Greased gears run in a pocket on the underside of a robot's wrist, directly over open sample plates, and need a cover. Taking the wrist's axis as the datum, the pocket is a circle of 22 mm radius joined to a 34 mm square centred 28 mm behind it. The housing around it is 50 mm wide with a rounded front of 25 mm radius, and has M3 threads 20 mm behind the axis, 21 mm to each side. A turning hub 36 mm in diameter comes down through the cover. The teeth start 1 mm above the housing's face, and the gripper turns 4.5 mm below it. Screw wells that begin 50 mm behind the axis must stay open. The cover is wiped with ethanol, and 150 are made a year.

Only 4.5 mm is free under the housing, so the cover is a flat sheet on its face. I laser-cut it from 1.52 mm 5052-H32. With the low heads of two M3 screws it takes up about 3.2 mm and leaves 1.3 mm to the turning gripper.

The outline follows the housing, so no edge stands out. It ends 49 mm behind the axis: that covers the pocket, which stops at 45 mm, and leaves the screw wells open. The head can then come off the arm with the cover in place.

The hole for the hub is 37 mm, which leaves 0.5 mm all round. That is enough not to rub, and narrow enough to hold back grease and wear dust. The sheet is tumbled to take off the burrs, then anodised against wiping.

The part in CadQuery (millimetres):

```python
"""Gear cover. Closes the gear pocket above the open sample plates."""

import cadquery as cq

SIDES = (-1, 1)

SHEET = 1.52
CLEAR = {2: 2.4, 2.5: 2.9, 3: 3.4, 4: 4.5, 5: 5.5, 6: 6.6, 8: 9}
HOUSING_W = 50
MODULE = 0.8
WHEEL_TEETH = 50
PINION_TEETH = 20
PINION_X = -MODULE * (WHEEL_TEETH + PINION_TEETH) / 2
GEAR_COVER_SCREWS = [(-20, s * 21) for s in SIDES]

cover = (
    cq.Workplane("XY")
    .moveTo(0, -HOUSING_W / 2)
    .threePointArc((HOUSING_W / 2, 0), (0, HOUSING_W / 2))
    .lineTo(PINION_X - 21, HOUSING_W / 2)
    .lineTo(PINION_X - 21, -HOUSING_W / 2)
    .close()
    .extrude(-SHEET)
    .faces(">Z")
    .workplane(origin=(0, 0, 0))
    .hole(37)
    .pushPoints(GEAR_COVER_SCREWS)
    .hole(CLEAR[3])
)

result = cover
```
